A drone's small video camera has to be held between two wider cheeks and tilted by hand. This part fills the difference. Sizes are from the tilt axis, which runs crosswise through the camera's middle.

- The camera is 22 mm square, seen from the front, with an M2 thread 4 deep in each side on the axis. It weighs 12 g.
- The cheeks' inner faces are 30 apart at the axis. An M2 screw passes through each into the camera, and squeezes the cheek to hold the tilt.
- Stops on the cheeks, from 11.6 outward of the middle, meet a flat back face 3 behind the axis: below the axis when the camera is level, and up to 7 above it at 40 degrees up.
- Keep within 19 of the axis all round.
- Number a year: 2,000.

The tilt is held by squeeze alone, so the frame must not creep under the screws. Glass-filled nylon, moulded, does that at a small price.

The frame is a square ring, 28 by 28, around an opening of 22 x 22.3 at its tightest. A round pad, 5.6 across, stands out by 1 on each side and reaches the full 30. The cheeks therefore bear only around the screws, and the rest of the frame turns free of them.

It reaches 5 ahead of the axis and 3 behind. The flat back is the face that the stops need, and the side walls, about 3 thick, overlap them by more than 2. The corner that swings widest is 15 from the axis, inside the 19 allowed.

Holes of 2.3 pass the screws. Opening and outside taper both ways from the axis' plane, where the mould parts.

The part in build123d (millimetres):

```python
"""Camera frame. Widens the camera to the cheeks, on which it bears with two round pads; about the pivot, looking along -y."""

import math
from build123d import *

M2_CLEAR = 2.3
DRAFT, SEAT_DRAFT = 1, 0.7
CHEEK_IN = 15
FRAME_SIZE, FRAME_BACK, FRAME_FRONT, CAMERA_SIZE, CAMERA_PLAY = 28, 3, 5, 22, 0.3
PIVOT_PAD = (5.6, 1)


def rise(run, angle=DRAFT):
    return run * math.tan(math.radians(angle))


with BuildPart() as frame:
    for deep in (FRAME_FRONT, -FRAME_BACK):
        with BuildSketch(Plane.XZ):
            RectangleRounded(2 * (CHEEK_IN - PIVOT_PAD[1]), FRAME_SIZE, 1)
        extrude(amount=deep, taper=DRAFT)
    Cylinder(PIVOT_PAD[0] / 2, 2 * CHEEK_IN, rotation=(0, 90, 0))
    for deep in (FRAME_FRONT, -FRAME_BACK):
        more = 2 * rise(abs(deep), SEAT_DRAFT)
        with BuildSketch(Plane.XZ.offset(deep)):
            Rectangle(CAMERA_SIZE + more, CAMERA_SIZE + CAMERA_PLAY + more)
        extrude(amount=-deep, taper=SEAT_DRAFT, mode=Mode.SUBTRACT)
    Cylinder(M2_CLEAR / 2, 2 * FRAME_SIZE, rotation=(0, 90, 0), mode=Mode.SUBTRACT)

result = frame.part
```
